Front insulator of a 20 A, 250 V connector; it guides the plug's pins to four live or earthed sleeves. z = 0 is the shell's ledge; the earth is at 0°.

- Shell: bore 50.4 above the ledge, keyway 7 wide to radius 29.5 at 180°. Two 3.5 mm screws at radius 21.8, 45° and 225°, heads 6.6 x 2.9, driven from the front.
- Plug: pins 5, 5, 5 and 7 (earth) on a 21.5 circle. Its shroud passes round a 40.8 face at z 42 and needs 37 of depth.
- Sleeves: lines 7.5 across their bands, up to z 22.5; earth 9.5, up to z 27.5. Bodies of 11 and 13 end at z -4 and pull forwards, 120 N in all.
- Rear cap: pockets 11.5 and 13.5 open at z 0; two hooks, 7 wide, at 135° and 315°, catch at z 2.8, radius 18.1 to 19.3, and end at z 6.
- Creepage 6.3; no access for a 12 mm finger; arcs possible.

25,000 a year.

An arc may be drawn next to this part and pins strike it daily, so it is moulded in flame-retardant, glass-filled PA6. It is cored from behind to keep the walls thin.

Each contact has its own tube, with a bore of 8.4 mm for the lines and 10.4 mm for the earth at the rear. The tubes reach 3.8 mm into the cap's pockets, so a creepage path must climb out of one joint and down another. They also stop the sleeves' bodies when the plug is pulled. Thin ribs tie them to the outer wall.

The face has holes of 6 and 8 mm, too small for a finger. A 50 mm flange, 2.5 mm thick, sits on the ledge with a key in the keyway. The screw heads seat at z 1.7 and end at 4.6, which is 37.4 mm below the face and clear of the shroud. Channels down the nose guide head and driver. Two windows above the flange take the hooks.

CAD program (CadQuery, mm):

```python
"""Contact carrier. Stands on its flange, with the screws along X and the cap's hooks along Y."""

import math

import cadquery as cq

DRAFT = 0.5
PLAY = 0.2
WALL = 2.5
NOSE_D = 40.8
CONTACT_R = 21.5 / 2
LINE_PIN = 5
EARTH_PIN = 7
KEYWAY_W, KEYWAY_R = 7, 29.5
FACE_Z = 135.5
LEDGE_Z = 93.5
FIXING_R = 21.8
FIXING_ANGLE = 45
FIXING_SEAT = 1.7
FIXING_D = 3.5
FIXING_HEAD = 6.6
CARRIER_D = 50
NOSE_T = 1.9
OVERLAP = 4
HOOK_W = 7
HOOK_H = 3.2
LATCH_PLAY = 0.3
LINE_TUBE = 11
EARTH_TUBE = 12
FINGER_T = 1
FINGER_ROOM = 0.7
SLOPE = math.tan(math.radians(DRAFT))


def contacts():
    """Place in the carrier, pin and tube diameter of each contact, earth first."""
    angles = [math.radians(90 * i - FIXING_ANGLE) for i in range(4)]
    places = [(CONTACT_R * math.cos(a), CONTACT_R * math.sin(a)) for a in angles]
    return zip(places, [EARTH_PIN] + 3 * [LINE_PIN], [EARTH_TUBE] + 3 * [LINE_TUBE])


height, inner = FACE_Z - LEDGE_Z, NOSE_D / 2 - NOSE_T

key = (
    cq.Workplane("XY")
    .box(KEYWAY_R - 2 * PLAY, KEYWAY_W - PLAY, WALL, centered=(False, True, False))
    .rotate((0, 0, 0), (0, 0, 1), 180 - FIXING_ANGLE)
)
carrier = cq.Workplane("XY").circle(CARRIER_D / 2).extrude(WALL).union(key)

nose = (
    cq.Sketch()
    .circle(NOSE_D / 2)
    .parray(FIXING_R, 0, 360, 2)  # room for the screws' heads and the driver
    .circle(FIXING_HEAD / 2 + PLAY, mode="s")
    .reset()
)
carrier = carrier.union(
    cq.Workplane("XY", origin=(0, 0, WALL)).placeSketch(nose).extrude(height - WALL, taper=DRAFT)
)
carrier = carrier.faces(">Z").edges().chamfer(0.6)

cavity = (
    cq.Sketch()
    .circle(inner)
    .rect(2 * (FIXING_R - NOSE_T) - FIXING_HEAD, NOSE_D, mode="i")
)
carrier = carrier.cut(cq.Workplane("XY").placeSketch(cavity).extrude(height - WALL, taper=DRAFT))

# ribs tie the tubes to the wall
rib = inner - CONTACT_R + PLAY
ribs = cq.Sketch().parray(CONTACT_R + rib / 2, FIXING_ANGLE, 360, 4).rect(rib, NOSE_T - 0.5).reset()
carrier = carrier.union(cq.Workplane("XY").placeSketch(ribs).extrude(height - 1, taper=-DRAFT))

top = cq.Workplane("XY", origin=(0, 0, height))
for (x, y), pin, tube in contacts():
    reach, bore = OVERLAP - PLAY + height - WALL, pin / 2 + FINGER_T + FINGER_ROOM
    foot = cq.Vector(x, y, PLAY - OVERLAP)
    carrier = (
        carrier.union(cq.Solid.makeCone(tube / 2, tube / 2 + reach * SLOPE, reach, foot))
        .cut(cq.Solid.makeCone(bore, bore - reach * SLOPE, reach, foot))
        .copyWorkplane(top)
        .pushPoints([(x, y)])
        .cskHole(pin + 1, pin + 2.4, 90, depth=WALL + 1)
    )

carrier = (
    carrier.copyWorkplane(top)
    .pushPoints([(FIXING_R, 0), (-FIXING_R, 0)])
    .hole(FIXING_D + 2 * PLAY)
)
seat_w = FIXING_HEAD + 1.5 * PLAY
carrier = carrier.cut(
    cq.Workplane("XY", origin=(0, 0, FIXING_SEAT))
    .pushPoints([(FIXING_R + FIXING_D, 0), (-FIXING_R - FIXING_D, 0)])
    .slot2D(2 * FIXING_D + seat_w, seat_w)
    .extrude(WALL)
)
carrier = carrier.cut(
    cq.Workplane("XY", origin=(0, 0, WALL))
    .pushPoints([(0, inner + 1), (0, -inner - 1)])
    .box(HOOK_W + 2 * PLAY, 2 * NOSE_T, HOOK_H + 2 * LATCH_PLAY, centered=(True, True, False))
)

result = carrier
```
